Design the screw cap for two brass valve bodies in a helium compressor. One holds a spring-loaded bypass valve, the other a filter tube and jet that are cleaned in service.
- Datum: the body's flat top, a hexagon 28 across flats.
- Thread in the body: M16 × 1.5, down to 12 mm.
- Seal: O-ring 16 × 2 in a recess of 20 diameter, 1.5 deep, round the thread's mouth.
- The cap's inner end must lie 10 mm below the datum. There it carries a spring 10 mm across (under 60 N) and stops the valve's 7 mm stem; in the other body it closes a filter tube 10 mm across.
- Pressure: 35 bar in the test, over the 20 mm recess: 3.5 × 314 = 1.1 kN.
- Room above: 45 mm to a steel deck.
- 600 a year, two per machine.

The depth of the inner end sets the bypass spring's force and the valve's lift, so the cap must always stop at the same place. It does so metal to metal: the hexagon's flat underside lands on the body, and the O-ring is squeezed to the recess's 1.5 mm however hard the cap is tightened.

- **Hexagon:** 25 across flats, 8 high. It covers the 20 mm recess and leaves a land of 2.5 mm at the flats.
- **Plug:** 10 mm long. Its chamfer leaves a flat end of 14 mm, wide enough for the spring and the filter tube.
- **Undercut:** 13.7 × 2.5 mm under the head. Without it the thread's run-out would keep the head off its seat. It is also the weakest section: 1,100 N / 147 mm² = 7.5 MPa, before tightening.

It is turned from hexagon bar, so the flats need no milling. C360 brass cuts freely and expands with the body.

The part in build123d (millimetres):

```python
"""Bypass cap."""

from build123d import *

BYPASS_CAP_H = 8
BYPASS_PLUG = 10


def turned(*points, mode=Mode.ADD):
    """Revolves an outline of (diameter, z) about z."""
    with BuildSketch(Plane.XZ) as outline:
        Polygon(*[(d / 2, z) for d, z in points], align=None)
    revolve(outline.sketch, Axis.Z, mode=mode)


def hexagon(flats, z0, z1, mode=Mode.ADD):
    with BuildSketch(Plane.XY.offset(z0)) as outline:
        RegularPolygon(flats / 2, 6, major_radius=False)
    extrude(outline.sketch, amount=z1 - z0, mode=mode)


def ring_groove(d0, d1, z0, z1):
    turned((d0, z0), (d1, z0), (d1, z1), (d0, z1), mode=Mode.SUBTRACT)


BYPASS_THREAD = 16
BYPASS_CAP_FLATS = 25
RELIEF_D, RELIEF_W = 13.7, 2.5  # thread undercut, DIN 76
PLUG_START = [(BYPASS_THREAD - 2, -BYPASS_PLUG), (BYPASS_THREAD, 1 - BYPASS_PLUG)]

with BuildPart() as end:
    hexagon(BYPASS_CAP_FLATS, 0, BYPASS_CAP_H)
    turned((0, -BYPASS_PLUG), *PLUG_START, (BYPASS_THREAD, 0), (0, 0))  # M16 x 1.5
    ring_groove(RELIEF_D, BYPASS_THREAD, -RELIEF_W, 0)

result = end.part
```
